Three power parts are screwed side by side to one aluminium heat sink in a server power supply. Their metal backs can be at 390 V to the sink, and something must separate them while letting heat through.

- Datum: y from the middle of the sink's length, z up from the circuit board.
- The sink's seat is 76 mm long and starts at z 3.5; fins stand out from it above z 30.
- Screws: M3, at y -25, 0 and 25, z 19.
- The largest parts are 16 mm wide and reach from z 4 to 25. Their leads run down to the board 2.7 mm in front of the seat.
- Each gives off up to 15.5 W; lose no more than 15 °C across the separation.
- Seats aren't perfectly flat, and no paste is wanted.
- Three go into each supply, so 180,000 a year.

Without paste, the material itself has to fill the small hollows between part and sink. Heat-conducting silicone sheet does that under screw pressure, and a steel-rule die cuts it cheaply.

The heat leaves through the metal in a part's back, not through the plastic round it. On the largest parts, which are TO-247, that metal is some 14 x 16.5 mm, or about 220 mm² without the screw hole. At 0.3 mm thick and 1 W/mK, such a part sees 0.0003 / (1 x 0.00022) = 1.4 °C per watt, or 21 °C at 15.5 W, which is too much. So the sheet must be a grade of 3 W/mK: 0.0003 / (3 x 0.00022) = 0.45 °C per watt, or 7 °C at 15.5 W. That leaves 8 °C for the contact between the faces.

One sheet serves all three parts, so there is one piece to place instead of three and no seam between neighbours. It measures 76 x 26 mm and runs from z 0.5 to 26.5. That leaves 1.5 mm above the parts and 5 mm beyond the outer ones. At the bottom it hangs 3 mm past the sink's lower edge, so the leads face silicone there and not a bare metal corner. The three screw holes are 3.2 mm.

CAD program (CadQuery, mm):

```python
"""Insulator."""

import cadquery as cq

SINK_L = 76
SEAT_PITCH = 25
SEAT_Z = 19
INSULATOR_T = 0.3


def seat(sink, k):
    """Where the k-th of a sink's three power parts stands."""
    return sink[0], sink[1] + (k - 1) * SEAT_PITCH


insulator = (
    cq.Workplane("YZ")
    .center(0, 13.5)
    .rect(SINK_L, 26)
    .extrude(INSULATOR_T)
    .edges("|X")
    .fillet(1)
)
holes = (
    cq.Workplane("YZ")
    .pushPoints([(seat((0, 0), k)[1], SEAT_Z) for k in range(3)])
    .circle(1.6)
    .extrude(INSULATOR_T)
)

result = insulator.cut(holes)
```
